One tendon bends a robot's thumb, and this spool winds it. It runs in a barrel above a small gearmotor. Datum: the spool's lower end, z up; the motor's face is at z = −3.6.

- Motor shaft: 3 mm with a 0.5 mm flat, reaching to z = 6.4. It gives 0.1 N m at 60 rpm, 0.25 N m at peak, and must carry no side load.
- Bearings 6 × 10 × 3 mm at z = 0 to 3 and 12.3 to 15.3, in a 10 mm bore.
- A small gear with a 5.99 mm bore, 2.4 mm long, is pressed on right under the upper bearing.
- Cord: 0.8 mm braided polyethylene, stroke 31 mm in under 2 s, pull at least 25 N. It leaves near z = 5.2.
- The cord's end must not slip out at peak pull, and no edge may cut it.
- Yearly need: 10.

A radius of 3.5 mm to the cord's middle meets both demands: 0.1 N m gives 29 N, and 22 mm a turn winds the stroke in 1.4 s at 60 rpm.

The drum is 4.9 mm long between 0.7 mm flanges. The stroke needs 1.4 turns, and 2.75 more always stay on. With a friction coefficient of 0.1 these cut the 71 N peak to about 13 N at the knot. The cord goes in through a 1.1 mm hole, and its knot lies inside, in a 4.2 mm bore above the motor's shaft, so nothing projects into the barrel.

Below that, a D bore of 3.1 mm fits the shaft loosely. It passes torque, while the bearings on the 6.005 mm journals take the side load. Flanges of 9.5 mm leave 0.25 mm to the barrel, too little for the cord to slip past.

Aluminium is turned from bar, its outer edges are broken on the lathe, and it is broached and drilled. It isn't tumbled: that would wear the journals, which stand only 5 µm over 6 mm, and would hardly reach the inner mouth of the cord's hole. As drawn, both mouths of that hole are sharp and could cut the cord. They must be rounded to about 0.3 mm, with abrasive cord drawn through the hole, before the spool is fitted.

CAD program (CadQuery, mm):

```python
"""Thumb spool."""

import cadquery as cq

TENDON_D = 0.8
SHAFT_FLAT = 0.5
MICRO_SHAFT = 3
THUMB_SPOOL = 3.5, MICRO_SHAFT + 0.1, 4  # radius to the middle of the cord; bore; the height at which the drum begins
SPOOL_BEARING = 6, 10, 3  # MR106 ZZ
SPOOL_D, SPOOL_L, SPOOL_FLANGE, SPOOL_SHOULDER, DRUM_L = 9.5, 15.3, 0.7, (6.8, 0.3), 4.9
ANCHOR_Z = 4

BREAK = 0.3  # chamfer on turned pieces
ANCHOR_HOLE = 1.1
KNOT_BORE, KNOT_FLOOR = 4.2, 2.6  # the knot lies inside the drum, over the motor's shaft
SPOOL_JOURNAL = SPOOL_BEARING[0] + 0.005  # k5


def d_bore(d, length):
    """A broached bore for a shaft with a flat."""
    section = cq.Sketch().circle(d / 2).push([(0, d - SHAFT_FLAT)]).rect(d, d, mode="s")
    return cq.Workplane("XY").placeSketch(section).extrude(length)


radius, bore, drum_z = THUMB_SPOOL

core, (shoulder, step), ring = radius - TENDON_D / 2, SPOOL_SHOULDER, SPOOL_BEARING[2]
drum = drum_z, drum_z + DRUM_L
journal = SPOOL_JOURNAL / 2
flange_top = drum[1] + SPOOL_FLANGE

profile = [
    (0, 0),
    (journal - BREAK, 0),
    (journal, BREAK),
    (journal, ring),
    (shoulder / 2, ring),
    (shoulder / 2, ring + step),
    (SPOOL_D / 2, ring + step),
    (SPOOL_D / 2, drum[0]),
    (core, drum[0]),
    (core, drum[1]),
    (SPOOL_D / 2, drum[1]),
    (SPOOL_D / 2, flange_top),
    (shoulder / 2, flange_top),
    (shoulder / 2, flange_top + step),
    (journal, flange_top + step),
    (journal, SPOOL_L - BREAK),
    (journal - BREAK, SPOOL_L),
    (0, SPOOL_L),
]
piece = cq.Workplane("XZ").polyline(profile).close().revolve(360, (0, 0), (0, 1))

knot_floor = drum_z + KNOT_FLOOR
knot_bore = cq.Workplane("XY", origin=(0, 0, knot_floor)).circle(KNOT_BORE / 2).extrude(SPOOL_L - knot_floor)
anchor_hole = cq.Workplane("XZ", origin=(0, 0, drum_z + ANCHOR_Z)).circle(ANCHOR_HOLE / 2).extrude(core)

result = piece.cut(d_bore(bore, SPOOL_L)).cut(knot_bore).cut(anchor_hole)
```
